- Anchors the fixed end of an over-centre spring strut on a disconnector's steel frame.
- Datum: the axis of the strut's pin. The pin is 10 mm in diameter, with 18.3 mm of grip, of which the strut's flat eye takes 10 mm.
- The frame offers the upright leg of an angle rail, 25 mm to the right of the pin. The leg reaches from 10 mm below the pin to 40 mm above it. The part is welded there, and the frame is then hot-dip galvanised.
- The eye lies flat against the part. From 19 mm left of the pin the strut becomes round and bulges into the part's plane.
- The strut swings 13° up and down and pushes toward the rail with up to 400 N.
- Outdoors; 1,500 a year.

The strut lies beside the lug, so its push is off-centre: with an 8 mm plate, 9.2 mm. That gives 400 N × 9.2 mm = 3.7 N m of sideways bending. At the pin hole, where 16 x 8 mm remains, bending and compression together come to about 25 MPa, which is low for S235.

The grip sets the thickness. 18.3 mm less the 10 mm eye leaves room for 8 mm and a little play.

The nose is round, 13 mm about the pin, so it stays 6 mm short of the place where the strut thickens. The tail runs 25 mm to the rail. Its lower edge is 10 mm below the pin, level with the end of the rail's leg, which gives a 23 mm seam.

The lug is laser-cut and its hole reamed to 10 mm. The hole is masked during galvanising, since zinc would close the fit.

CAD program (OpenSCAD, mm):

```openscad
// Toggle lug.

$fn = 96;

LUG_T = 8;
RAIL_X = 430;
TOGGLE_LUG = [405, 383];
eps = 0.01;

reach = RAIL_X - TOGGLE_LUG[0];

module panel(xs, ys) {
    translate([xs[0], ys[0]])
        square([xs[1] - xs[0], ys[1] - ys[0]]);
}

difference() {
    linear_extrude(LUG_T)
        union() {
            circle(13);
            panel([0, reach], [-10, 13]);
        }
    translate([0, 0, -eps])
        cylinder(d = 10, h = LUG_T + 2 * eps);
}
```
